As a transfer-switch contact opens, its arc has to be led from the blade's tip to splitter plates that start 3° below the closed blade; the same part carries the contact fingers' pivot and stops the fingers once the blade has left. Measured along the closed blade from the shaft's axis, and up from the blade's middle plane, the 16 mm thick tip ends at 120 mm, the 8 mm pivot lies at 158 mm and 9.5 mm up, and a 60 mm wide copper bar has M5 threads in both edges at 138 and 158 mm, 28.5 mm up. Eight fingers, undersides 11.5 mm up, may fall 3° and the 9 mm wide middle one 8°; a fault pulls the pivot off the bar with 2.4 kN, the housing leaves 64.9 mm of width at the pivot and 89 mm at the screws, and 1,800 are needed a year.

One folded channel can do all three jobs, because pivot, stop and arc path lie within 45 mm of each other. It is laser-cut from 2 mm steel, which stands an arc better than copper, and copper-plated against rust.

The cheeks straddle the bar with 0.1 mm of play and are 64.1 mm wide outside, so they pass the housing. Two screws a side hold them, and the pivot's holes are drilled in line after folding. The fault's pull bears on them with 2,400 / (2 x 8 x 2) = 75 MPa.

The floor's front edge lies 36 mm from the pivot, where the eight fingers come to rest on it after 3°. A notch 11 mm wide and 8 mm deep lets the middle finger fall on to 8°. The edge also stands 1.4 mm outside the path of the blade's tip, so the arc can step across. From there the floor slopes 15° toward the plates.

The part in OpenSCAD (millimetres):

```openscad
// Arc runner. A channel: its floor leads the arc into the chute and stops the open fingers, and its cheeks hang their pivot from the source bar.
// The origin is midway along the floor's front edge, on its upper face: 121.9 along the closed blade from the shaft's axis, and 9.6 up.
// x runs along the floor, away from the shaft and 15 degrees down from the blade; y points up from the floor, and z across it.

$fn = 96;
eps = 0.01;

CLEAR_5 = 5.5;
BAR_W = 60;
BAR_T = 10;
MAIN_WIPE = 3;  // of a finger: its fall in degrees
ARCING_WIPE = 8;
ARCING_WIDTH = 9;
MOVING_T = 3;
PAD_T = 3.5;
FINGER_T = 10;
FINGER_GAP = 2;
FINGER_BACK = 12;
PIVOT_R = 158;
FINGER_EYE = 8.1;
BAR_FACE = BAR_T / 2 + MOVING_T + PAD_T + FINGER_T + FINGER_GAP;  // of the source bar, from the closed blade's middle plane
PIVOT_AT = [PIVOT_R, BAR_FACE - FINGER_GAP - FINGER_BACK];
RUNNER_L = 45;
RUNNER_W = BAR_W + 0.1;
RUNNER_TONGUE = 4.5;
RUNNER_STOP = 36;
RUNNER_SLOPE = 15;
RUNNER_NOTCH = ARCING_WIDTH + 2;
ARC_T = 2;
RUNNER_SCREWS = 20;

function turned(p, angle) = [
    p.x * cos(angle) - p.y * sin(angle),
    p.x * sin(angle) + p.y * cos(angle)
];

// From the frame of a lifted finger, at its pivot, to the runner's
module finger() {
    rotate(MAIN_WIPE + RUNNER_SLOPE)
        translate([RUNNER_STOP, FINGER_T - FINGER_BACK])
            rotate(-MAIN_WIPE)
                children();
}

// From the frame of the closed blade, at the shaft, to the runner's
module blade() {
    finger() translate(-PIVOT_AT) children();
}

// A section with a flat top and two round corners at its bottom
module trough(width, bottom, top, r) {
    hull() {
        for (s = [-1, 1])
            translate([s * (width / 2 - r), bottom + r]) circle(r);
        translate([-width / 2, top - 1]) square([width, 1]);
    }
}

// The section of the sheet, folded to the inside radius ARC_T
module folded() {
    top = BAR_FACE + 2 * BAR_T;
    difference() {
        trough(RUNNER_W + 2 * ARC_T, -ARC_T, top, 2 * ARC_T);
        trough(RUNNER_W, 0, top + 1, ARC_T);
    }
}

module hole(d) {
    cylinder(d = d, h = 2 * RUNNER_W, center = true);
}

fallen = turned(
    [RUNNER_STOP, FINGER_T - FINGER_BACK] + turned([0, FINGER_BACK - FINGER_T], ARCING_WIPE - MAIN_WIPE),
    MAIN_WIPE + RUNNER_SLOPE
);
notch = fallen.x - fallen.y / tan(ARCING_WIPE + RUNNER_SLOPE);

module runner() {
    difference() {
        union() {
            translate([RUNNER_TONGUE, 0, 0])
                rotate([0, 90, 0])
                    linear_extrude(RUNNER_L - RUNNER_TONGUE) folded();
            translate([0, -ARC_T, -(RUNNER_W - 3 * ARC_T) / 2])
                cube([RUNNER_TONGUE + eps, ARC_T, RUNNER_W - 3 * ARC_T]);
        }

        // the arcing finger falls through it, onto its root
        cube([2 * notch, 2 * ARC_T + 2 * eps, RUNNER_NOTCH], center = true);

        blade()
            translate([PIVOT_R - RUNNER_L, BAR_FACE + BAR_T + 1, -RUNNER_W])
                cube([2 * RUNNER_L, 2 * BAR_T, 2 * RUNNER_W]);

        finger() hole(FINGER_EYE);

        for (back = [RUNNER_SCREWS, 0])
            blade()
                translate([PIVOT_R - back, BAR_FACE + BAR_T / 2])
                    hole(CLEAR_5);
    }
}

runner();
```
